- Holds two ball valves face to face so that one hand lever between them turns both.
- Datum: the common axis of the valves' stems.
- Each valve has a 36 mm square body with a round pilot on its face, 15.96 mm in diameter and 3 mm high. The stem's shoulder is 4 mm above the face. Beyond it, a 7 mm square end enters the lever, whose square hole is 0.1 mm wider.
- The lever is 8 mm thick, with a round eye of 10 mm radius. It points forward and swings 45 degrees each way. It needs 1 mm to each shoulder.
- Two M4 screws per valve pass through the bodies, 13 mm either side of the axis and 14 mm behind it.
- A careless hand may lean on the lever, 102 mm out. That push must not reach the balls.
- Inside a housing. 300 a year.

Stems that share a lever must be truly in line, so both pilots sit in one 16 mm bore, cut in a single pass. That makes this a milled block, sawn from 6061 flat bar, which cuts quickly.

The height follows from the stems: two shoulders at 4 mm, the 8 mm lever and two gaps of 1 mm give 18 mm between the valves' faces.

A slot 8.1 mm high, open at the front and both sides, lets the lever swing. It leaves the lever 0.05 mm above and below. This is less than the 1 mm to the shoulders, so a leaning hand presses the lever on the block, not on a shoulder. But the lever also tips, and its square hole has only 0.1 mm of play. The pilots' play in the bore can put the stems 0.04 mm out of line, which leaves 0.06 mm for tipping. A slot 9 mm high would miss that by far: 1 mm of play over the 28 mm from the block's front edge to the back of the eye makes 0.29 mm over the lever's thickness, so a leaning hand would load the stems' square ends, and through them the balls. Even a slot of 8.3 mm would allow 0.09 mm. So the slot is milled to between 8.05 and 8.1 mm, and the lever's designer is asked to cut the lever from bright flat bar, 7.91 to 8 mm thick, as hot-rolled plate could jam in it. Zinc plating adds about 0.02 mm, so the thickest lever still has 0.03 mm of play in the lowest slot. The thinnest has at most 0.19 mm, which makes 0.05 mm over its thickness, within the 0.06 mm. But zinc also narrows the square hole by about 0.02 mm, which would leave only 0.04 mm for tipping, so the lever's designer is also asked to cut the hole that much wider, for 0.1 mm of play once it is plated. Whether the square ends then stay unloaded is to be tested. The slot's back stands 0.5 mm behind the eye and only clears it: the stems' square ends hold the lever in place.

The jaws above and below are 4.95 mm thick. They hold the 3 mm pilots without letting them into the slot, and the valve bodies back them up.

Behind the slot, 9.5 mm of metal takes the M4 screws from both ends.

CAD program (build123d, mm):

```python
"""Valve bracket. A yoke round the lever's eye. Both valves sit in its one bore, so their stems are in line."""

from build123d import *

TRAY_Z = 29
TRAY_T = 2
FLOOR_Z = TRAY_Z + TRAY_T  # the housing's floor, on which the lower valve stands
VALVE_H = 26
VALVE_W = 36
VALVE_PILOT = 16
VALVE_BOLTS = [(-13, 14), (13, 14)]
LEVER_Z = 62
LEVER_T = 8
LEVER_W = 20
VALVE_TOP = 2 * LEVER_Z + LEVER_T - FLOOR_Z
VALVE_BRACKET_H, VALVE_BRACKET_BACK, LEVER_PLAY = VALVE_TOP - FLOOR_Z - 2 * VALVE_H, 20, 0.5  # the yoke between the two valves; the play is behind the lever's eye
VALVE_SLOT_H = LEVER_T + 0.1  # milled 8.05 to 8.1, so a leaning hand can't tip the lever against the stems

with BuildPart() as bracket:
    with Locations((0, -VALVE_W / 2)):
        Box(VALVE_W, VALVE_W / 2 + VALVE_BRACKET_BACK, VALVE_BRACKET_H, align=(Align.CENTER, Align.MIN, Align.MIN))
    with Locations((0, LEVER_W / 2 + LEVER_PLAY, VALVE_BRACKET_H / 2)):
        Box(VALVE_W, VALVE_W, VALVE_SLOT_H, align=(Align.CENTER, Align.MAX, Align.CENTER), mode=Mode.SUBTRACT)
    Hole(VALVE_PILOT / 2)
    with Locations(*VALVE_BOLTS):
        Hole(4 / 2)

result = bracket.part
```
